- Right half of a toy's gearbox. Datum: output axis at mid-width; x ahead, y left, z up. The halves meet at y = 2.2. Four 2 × 14 tapping screws join them from the right, at (x, z) = (-22.6, -9.6), (-22.6, 24.4), (9.6, 24.4) and (-43, 18.2).
- Motor: can 20.1 high, 15.1 thick, 25 long; front at x -26.6, shaft at y 2.2, z 4.8. Round the shaft it has a boss 6.1 across at each end; its terminals stand 3 out behind, 6.6 above and below the shaft.
- Two fixed 2 mm gear pins at (x, z) = (-13.2, 4.8) and (-4.1, 14.8), starting at y -3.1 and 2.
- Output journal: 8 across, y -4.8 to -2.2, with a 0.4 chamfer at its right end. A fall on the nose drives it rearward with 210 N.
- Nose slider: 3.6 wide, z 6.5 to 11.3, from 3.5 in front; it leaves forward. Its 4 mm spring at z 14.3 bears on a seat at x 18.5.
- Potentiometer, 11 × 12 × 2.6, outside on the shaft; it must not turn.
- Belly bosses at (-13, -12.5) and (9.9, -12.5), z -11; 2 mm peg at (4.3, -12.5).
- Free height: z -13.8 to 31, where the pins under the main board end.
- 200,000 a year.

The blow on the journal settles this half. A bearing ring, bored 8.2, stands on the side wall and holds 2.3 mm of the journal, or 1.9 without its chamfer: 210 / (8 × 1.9) = 14 MPa, which ABS takes. A 1.5 mm rib runs fore and aft through the ring to the end walls, in line with the blow, so the thin side wall doesn't carry it alone.

The feet pass this blow on to the belly. It acts 11 above the belly bosses, which stand 22.9 apart, so it lifts the front foot and presses the rear one with 210 × 11 / 22.9 = 101 N. Flat feet, 1.8 thick, wouldn't bear that. Even at the near edge of the screw's head, 3.6 from the side wall, the front foot would bend at 101 × 3.6 / (12 × 1.8² / 6) = 56 MPa; the rear one, at the near edge of its boss, at 101 × 3.4 / (6.4 × 1.8² / 6) = 99 MPa. ABS yields at about 40.

So each foot has two webs on its top, from the side wall to the foot's end. They are 1 thick and stand 4.4 apart, with the screw's 3.8 mm head between them. They rise 10, to the height of the rib inside the wall, so the thin wall doesn't take their bending alone. With its webs the rear foot has a section modulus of 57 mm³. Even with the load out at the screw's axis, 5.5 from the wall, it bends at 101 × 5.5 / 57 = 10 MPa, and the wider front foot at less.

Injection moulding in ABS forms the tray with its bays, guides and pin posts in one piece, all drawn along y. Walls are 1.5, rounded 0.75 inside and 2 outside where they meet the floor. Draft takes 0.16 off the length of the motor's bay near its floor. A bay 25.1 long at the split would pinch the 25 mm motor there by 0.06, so it is 25.3 long, which leaves 0.14 of play. The left half's designer is asked for the same 25.3.

The pin holes are 1.97, a light press, so the pins stand up while the gears are stacked on them. The slider runs in a channel with 0.15 play above, below and to the right, and 0.4 to the left, where the other half closes it, and has a second guide behind the cam.

Outside, two ribs 11.3 apart keep the potentiometer from turning but leave it floating, so it bears no shaft load. Four screws pass through to the other half.

The model, in FreeCAD:

```python
"""Right gear case."""

import math

import FreeCAD as App
import Part
from FreeCAD import Vector


def sin(degrees):
    return math.sin(math.radians(degrees))


def cos(degrees):
    return math.cos(math.radians(degrees))


def tan(degrees):
    return math.tan(math.radians(degrees))


DRAFT = 0.6
PLAY = 0.15
SHUT_OFF = 5  # the lean of windows in which the halves of a mould meet
CLEAR = 2.4
BOSS = 4.2
FOOT_T = 1.8
FIRST = (0.5, 10, 44)
LAST = (0.7, 9, 31)
PIN_A = (LAST[0] * (LAST[1] + LAST[2]) / 2 * cos(160), LAST[0] * (LAST[1] + LAST[2]) / 2 * sin(160))  # x, z
PIN_B = (PIN_A[0] + FIRST[0] * (FIRST[1] + FIRST[2]) / 2 * cos(48), PIN_A[1] + FIRST[0] * (FIRST[1] + FIRST[2]) / 2 * sin(48))
GEAR_PIN, PIN_A_Y, PIN_B_Y = 2, (-3.1, 20.9), (2, 18)
SECOND_Y = 7.1
CAM_JOURNAL = 8
CAM_Y = (-4.8, -2.2, 1.8)  # the journal's end and the eccentric's two faces
CAM_BEARING_Y, CAM_PLAY = -2.5, 0.2  # the bearing's mouth, and its play across and at its floor
SPLIT_Y, CASE_RIGHT, CASE_WALL = 2.2, -5.5, 1.5  # the split, and the inner face
CASE_BACK, CASE_FRONT, CASE_LOW, CASE_HIGH = -26.6, 13.6, -13.6, 28.4
CASE_FILLET, CASE_ROUND = CASE_WALL / 2, 2  # where floors and walls meet, inside and outside
MOTOR_BAY = (25.3, 20.3, 15.3)  # the can of a 130 motor, with play; draft takes 0.16 off the length
MOTOR_WINDOW = (15.8, 3.3)  # for its terminals: high, and deep in each half
SNOUT_X, SNOUT_LOW, SNOUT_TOP = 20, 1.8, 18.4
CASE_SCREWS = [(-22.6, -9.6), (-22.6, 24.4), (9.6, 24.4), (-43, 18.2)]
CASE_FEET = [(-13, -12.5, -11), (9.9, -12.5, -11), (-13, 25, -11)]
CASE_PEG, CASE_PEG_OFF = 2, (0, -5.6, 5.6)  # a peg of the belly beside two of the feet lines the output up with the pivots
CASE_PEGS = [(x + off, y, z) for (x, y, z), off in zip(CASE_FEET, CASE_PEG_OFF) if off]
POT = (11, 12, 2.6)
POT_Y = CASE_RIGHT - CASE_WALL
POT_HOLE = 6.2
SLIDER_HALF, BAR_LOW, BAR_HIGH = 1.8, 6.5, 11.3
STRUT_LOW = 3.5
SPRING_X = (3, SNOUT_X - CASE_WALL)
SPRING_Z = 14.3
SPRING_D = 4
DC_MOTOR_BOSS = 6.1  # boss round the shaft, diameter
UP = Vector(0, 0, 1)
LEFT = Vector(0, 1, 0)
RIGHT = Vector(0, -1, 0)
AHEAD = Vector(1, 0, 0)


def post(at, d, length, way=UP, draft=DRAFT):
    """A round boss or hole, d across at its start, that narrows along its way."""
    if draft:
        return Part.makeCone(d / 2, d / 2 - length * tan(draft), length, Vector(*at), way)
    return Part.makeCylinder(d / 2, length, Vector(*at), way)


def slab(x0, x1, y0, y1, z0, z1):
    return Part.makeBox(abs(x1 - x0), abs(y1 - y0), abs(z1 - z0), Vector(min(x0, x1), min(y0, y1), min(z0, z1)))


def rib(x0, x1, y0, y1, z0, z1, way, draft=DRAFT):
    """A slab that narrows along its way, LEFT or RIGHT."""
    (x0, x1), (y0, y1), (z0, z1) = sorted((x0, x1)), sorted((y0, y1)), sorted((z0, z1))
    inset = (y1 - y0) * tan(draft)
    a, b = (0, inset) if way.y > 0 else (inset, 0)  # at y0 and at y1
    return Part.makeWedge(x0 + a, y0, z0 + a, z0 + b, x0 + b, x1 - a, y1, z1 - a, z1 - b, x1 - b)


def outline(corners, y, radius, inset):
    """A wire at y through square corners (x, z), counterclockwise, rounded by radius and then moved inwards."""
    points = [Vector(x, y, z) for x, z in corners]
    arcs = []
    for i, corner in enumerate(points):
        u = (corner - points[i - 1]).normalize()
        v = (points(i + 1) if callable(points) else points[(i + 1) % len(points)]) - corner
        v.normalize()
        turn = u.x * v.z - u.z * v.x  # 1 at outer corners, -1 at inner ones
        tip = corner + (v - u) * (inset * turn)
        r = radius - inset * turn
        arcs.append((tip - u * r, tip + (v - u) * (r * (1 - math.sqrt(0.5))), tip + v * r))
    edges = []
    for i, (start, middle, end) in enumerate(arcs):
        edges.append(Part.Arc(start, middle, end).toShape())
        edges.append(Part.LineSegment(end, arcs[(i + 1) % len(arcs)][0]).toShape())
    return Part.Wire(edges)


def drafted_block(corners, y, radius, floor=0):
    """A rounded outline from the split out to y, with draft; floor is the radius round its far face."""
    inset = (SPLIT_Y - y) * tan(DRAFT)
    block = Part.makeLoft([outline(corners, SPLIT_Y, radius, 0), outline(corners, y, radius, inset)], True, True)
    if floor:
        block = block.makeFillet(floor, [e for e in block.Edges if abs(e.CenterOfMass.y - y) < 0.01])
    return block


def case_tray(x0, x1, z0, z1, y, radius=3, floor=0):
    """A rounded block from the split out to y, with draft; floor is the radius round its far face."""
    return drafted_block([(x0, z0), (x1, z0), (x1, z1), (x0, z1)], y, radius, floor)


def motor_window():
    """For the motor's terminals, in the back wall of one half."""
    (high, deep), back, (_, axis) = MOTOR_WINDOW, CASE_BACK - MOTOR_BAY[0], PIN_A
    return rib(back - CASE_WALL - 0.3, back + 2, SPLIT_Y, SPLIT_Y - deep, axis - high / 2, axis + high / 2, RIGHT, SHUT_OFF)


def case_half():
    """What both halves have: the gear bay, the motor bay, the slider's snout and the screw bosses."""
    inner, wall = CASE_RIGHT, CASE_WALL
    long, high, thick = MOTOR_BAY
    motor_y, (_, axis) = SPLIT_Y - thick / 2, PIN_A

    # with a screw boss in three corners
    back, front, low, top = CASE_BACK + wall, CASE_FRONT - wall, CASE_LOW + wall, CASE_HIGH - wall
    reach = (BOSS + 2.4) / 2 - 1
    boss_back, boss_front = CASE_SCREWS[0][0] + reach, CASE_SCREWS[2][0] - reach
    boss_low, boss_top = CASE_SCREWS[0][1] + reach, CASE_SCREWS[2][1] - reach
    gear_bay = drafted_block([
        (boss_back, low), (front, low),
        (front, boss_top), (boss_front, boss_top), (boss_front, top),
        (boss_back, top), (boss_back, boss_top), (back, boss_top),
        (back, boss_low), (boss_back, boss_low),
    ], inner, 1.5, CASE_FILLET)

    half = case_tray(CASE_BACK, CASE_FRONT, CASE_LOW, CASE_HIGH, inner - wall, floor=CASE_ROUND)
    half = half.fuse(case_tray(CASE_BACK - long - wall, CASE_BACK + 6, axis - high / 2 - wall, axis + high / 2 + wall, inner - wall, 2.4, CASE_ROUND)).removeSplitter()
    half = half.fuse(case_tray(CASE_FRONT - 4, SNOUT_X, SNOUT_LOW, SNOUT_TOP, -SPLIT_Y - wall, 1.5)).removeSplitter()
    half = half.cut(gear_bay)
    half = half.cut(case_tray(CASE_BACK - long, CASE_BACK, axis - high / 2, axis + high / 2, motor_y, 0.9, CASE_FILLET))
    half = half.cut(post((CASE_BACK - 1, SPLIT_Y, axis), DC_MOTOR_BOSS + 0.1, 3, AHEAD, 0))
    half = half.cut(motor_window())
    for x, z in CASE_SCREWS:
        if x < CASE_BACK:
            half = half.fuse(post((x, SPLIT_Y, z), BOSS + 0.8, SPLIT_Y - inner + wall, RIGHT)).removeSplitter()
        half = half.cut(post((x, SPLIT_Y, z), CLEAR + 0.2, 12, RIGHT))
    for (x, y, z), off in zip(CASE_FEET, CASE_PEG_OFF):
        if y < 0:
            half = half.fuse(rib(x + min(off, 0) - 3.2, x + max(off, 0) + 3.2, inner - 0.2, y - 3, z, z + FOOT_T, RIGHT, 0.5))
    for (x, y, z), d in [(at, CLEAR) for at in CASE_FEET] + [(at, CASE_PEG + 0.05) for at in CASE_PEGS]:
        if y < 0:
            half = half.cut([post((x, y, z - 1), d, 4, draft=0), slab(x - d / 2, x + d / 2, y, y - 4, z - 1, z + 3)])
    return half.removeSplitter()


case = case_half()
case = case.cut(rib(CASE_FRONT - 3, SPRING_X[1] + 0.03, -SPLIT_Y, SPLIT_Y, BAR_HIGH, SPRING_Z + SPRING_D / 2 + 0.3, RIGHT))  # the spring's seat
case = case.cut(rib(CASE_FRONT - 3, SNOUT_X + 1, -SLIDER_HALF - PLAY, SPLIT_Y, STRUT_LOW - PLAY, BAR_HIGH + PLAY, RIGHT))
case = case.fuse(rib(-7.5, PIN_B[0], CASE_RIGHT, SPLIT_Y, BAR_LOW - 1.6, PIN_B[1], LEFT, 0.5)).removeSplitter()  # the slider's rear guide
case = case.cut(rib(-10, -3, -SLIDER_HALF - PLAY, SPLIT_Y, BAR_LOW - PLAY, BAR_HIGH + PLAY, RIGHT))
for (x, z), top, depth in ((PIN_A, SPLIT_Y, SPLIT_Y - PIN_A_Y[0]), (PIN_B, SECOND_Y - 0.1, SECOND_Y - 0.1 - PIN_B_Y[0])):
    case = case.fuse(post((x, top, z), BOSS, top - CASE_RIGHT, RIGHT, -DRAFT)).removeSplitter()
    case = case.cut(post((x, top, z), GEAR_PIN - 0.03, depth, RIGHT, 0))
case = case.fuse(post((0, CASE_RIGHT, 0), CAM_JOURNAL + CAM_PLAY + 2 * CASE_WALL, CAM_BEARING_Y - CASE_RIGHT, LEFT)).removeSplitter()  # the cam's bearing
case = case.fuse(rib(CASE_BACK + CASE_WALL / 2, CASE_FRONT - CASE_WALL / 2, CASE_RIGHT, CAM_BEARING_Y, -CASE_WALL / 2, CASE_WALL / 2, LEFT)).removeSplitter()  # it backs the bearing, in line with the nose
case = case.cut(post((0, CAM_Y[0] - CAM_PLAY, 0), CAM_JOURNAL + CAM_PLAY, 3, LEFT, 0))
case = case.cut(post((0, -10, 0), POT_HOLE, 6, LEFT, 0))
for x, y, z in CASE_FEET[:2]:  # webs on both sides of the screw's head, up to the rib's height: a blow on the nose bends the feet
    case = case.fuse([rib(x + side * 2.2, x + side * 3.2, CASE_RIGHT - 0.2, y - 3, z + FOOT_T / 2, CASE_WALL / 2, RIGHT, 0.5) for side in (-1, 1)]).removeSplitter()
# The potentiometer rides on the shaft and bears none of its load: these ribs only keep it from turning, with more play than the journal has.
case = case.fuse([slab(side * (POT[0] / 2 + PLAY), side * (POT[0] / 2 + PLAY + 1.2), POT_Y - POT[2], POT_Y, -5, 5) for side in (-1, 1)])

result = case.removeSplitter()
Part.show(result)
```
